Filler caps get lost in the field. Each cap hangs on a strap, and the strap needs an anchor round the tank's filler neck.

Datum: neck axis, rim z = 0, tank below. The neck is 104 mm across below z −19.5 and 102.6 mm above z −15.5. Over it runs a thread 107 mm across, which your part must pass when it is fitted. The closed cap, 115.5 mm across, ends at z −17. Under the strap a rib with a rounded top comes out of the neck at z −31.3 and stands 3 mm proud from z −37.5 down.

The strap is 12 mm wide and turns on a 3 × 20 mm steel pin, 63 mm from the axis at z −23. Its eye is 7.4 mm across.

The anchor mustn't turn on the neck by itself. Someone may tug the cap with 30 N. It sees sun, farm chemicals and a blown neck whose size varies. 4,000 a year.

The anchor has to pass a 107 mm thread and then sit tight on a 104 mm neck. A stretchy ring does that without a clamp or screw, so I mould it in TPU. Its bore is 102.6 mm: it stretches by 4.3% over the thread and stays stretched by 1.4% on the neck. That grips and takes up the neck's variation.

The ring is 11 mm high. It starts 0.3 mm below the cap and ends 3 mm above the rib, which keeps it from sliding far down. Outside it measures 113.6 mm, slightly less than the cap.

Two lugs, 12.6 mm apart, take the strap between them. They are 3.7 mm thick, and the pin is pressed into 2.7 mm holes, so nothing else has to hold it. A 30 N tug puts 15 N on each lug, about 0.8 MPa beside the hole. A tug along the neck also bends the lugs: 15 N at 6.8 mm from the ring, on a section 3.7 mm thick and 8 mm high, makes 2.6 MPa at their root. TPU bears that too.

Two windows, 26 × 4.4 mm, pierce the sides; slides form them and the pin's hole.

CAD program (CadQuery, mm):

```python
"""Tether ring."""

import math
import cadquery as cq

NECK_D = 104
CAP_SKIRT = -17
RING_H = 11
TETHER_PIN = (63, -23)

RING_TOP, TETHER_W, TETHER_HOLE = CAP_SKIRT - 0.3, 12, 2.7
RING_STRETCH = 0.7  # the soft ring is stretched over the neck by this much a side

r, low, (x, z) = NECK_D / 2, RING_TOP - RING_H, TETHER_PIN

ring = (
    cq.Workplane("XZ")
    .polyline([
        (r - RING_STRETCH, RING_TOP),
        (r + 4.6, RING_TOP),
        (r + 4.8, z),
        (r + 4.6, low),
        (r - RING_STRETCH + 0.1, low),
    ])
    .close()
    .revolve(360, (0, 0, 0), (0, 1, 0))
)

# lugs either side of the tether, widest at the mould's parting and drafted both ways
inner, outer = TETHER_W / 2 + 0.3, 10
draft = 5 * math.tan(math.radians(1))
cheeks = (
    cq.Workplane("YZ", origin=(r, 0, z))
    .polyline([
        (inner + draft, -5),
        (outer - draft, -5),
        (outer, 0),
        (outer - draft, 5),
        (inner + draft, 5),
        (inner, 0),
    ])
    .close()
    .extrude(x + 6 - r)
    .mirror("XZ", union=True)
)
lugs = (
    cq.Workplane("XY", origin=(r + 2, 0, z))
    .box(x + 4 - (r + 2), 24, 8, centered=(False, True, True))
    .edges("|Y and >X")
    .fillet(3.9)
    .intersect(cheeks)
)

windows = (
    cq.Workplane("XY", origin=(0, 0, z))
    .box(26, 160, 4.4)
    .edges("|Y")
    .fillet(2)
)
pin_hole = cq.Workplane("XZ", origin=(x, 0, z)).circle(TETHER_HOLE / 2).extrude(12, both=True)

result = ring.union(lugs).cut(windows).cut(pin_hole)
```
